- Job: turns the rotation of a microscope's focus pinion into lift of the arm that carries the optical head.
- Datum: upper end and rear face of the arm's dovetail slide, 84 mm long. A groove 8.1 mm wide and 1 mm deep runs down that face, with M2.5 threads 3.8 and 79.5 mm below the end.
- Pinion: steel C45, 16 teeth, module 0.7, 20° pressure angle, 11.6 mm wide. Its axis lies 8.6 mm behind the face. Over 59 mm of travel it moves from 11 to 70 mm below the end.
- Backlash: 0.08 mm in all, half of it already taken off the pinion's teeth.
- Room: a channel 9 mm wide, reaching 4.3 mm behind the slide's face.
- Load: 20 N of weight. Students also turn the pinion with 2 N·m against an end stop that acts on the slide.
- Greased, indoors. 3,000 a year.

The worst load is the hand at the end stop: 2000 N·mm / 5.6 mm pitch radius = 357 N along the teeth.

I mill it from brass C360, which cuts cleanly and runs well against a steel pinion. If one tooth takes everything at its tip, its root, 1.7 mm thick and 8 mm wide, sees 357 x 1.575 / (8 x 1.7² / 6) = 146 MPa. Half-hard C360 yields at about 300 MPa.

The 8 mm bar sits in the slide's groove, which keeps it straight, so two screws are enough. They share the 357 N: 357 / (2 x 3.4 mm²) = 53 MPa in shear. Their heads are countersunk in the plain ends, clear of the teeth.

The 31 tooth gaps reach 2.6 mm and 4.4 mm past the pinion's end positions. Contact runs less than 2 mm to each side of the pinion's centre, so it stays fully in mesh. Each gap is 0.04 mm wider than half the pitch, the rack's share of the backlash.

The model, in CadQuery:

```python
"""Rack. Its origin is on its pitch line, 3 mm behind the slide's rear face and 10 mm above the slide's upper end."""

from math import pi, radians, tan
import cadquery as cq

ARM_BACK = 96.5
ARM_TOP = -10
ARM_FOOT = -94
DOVE_T = 5.5
RACK_W, RACK_SINK, RACK_TEETH, RACK_SCREWS = 8, 1, range(-27, 4), (-13.8, -89.5)  # gaps counted from the pinion
MODULE = 0.7
BACKLASH = 0.08
RACK_Y = 105
PINION_Z = -25

DOVE_BACK = ARM_BACK + DOVE_T
RACK_BACK = DOVE_BACK - RACK_SINK - RACK_Y
RACK_GAPS = [PINION_Z + k * pi * MODULE for k in RACK_TEETH]

half, slope = pi * MODULE / 4 + BACKLASH / 4, tan(radians(20))
gap = [(y, s * (half + y * slope)) for s, y in ((-1, MODULE), (-1, -1.25 * MODULE), (1, -1.25 * MODULE), (1, MODULE))]
outline = [
    (RACK_BACK, ARM_FOOT),
    (MODULE, ARM_FOOT),
    *[(y, z + dz) for z in RACK_GAPS for y, dz in gap],
    (MODULE, ARM_TOP),
    (RACK_BACK, ARM_TOP),
]

rack = cq.Workplane("YZ").polyline(outline).close().extrude(RACK_W / 2, both=True)
rack = (
    rack.copyWorkplane(cq.Workplane("ZX", origin=(0, MODULE, 0)))
    .pushPoints([(z, 0) for z in RACK_SCREWS])
    .cskHole(2.9, 5.8, 90)
)

result = rack
```
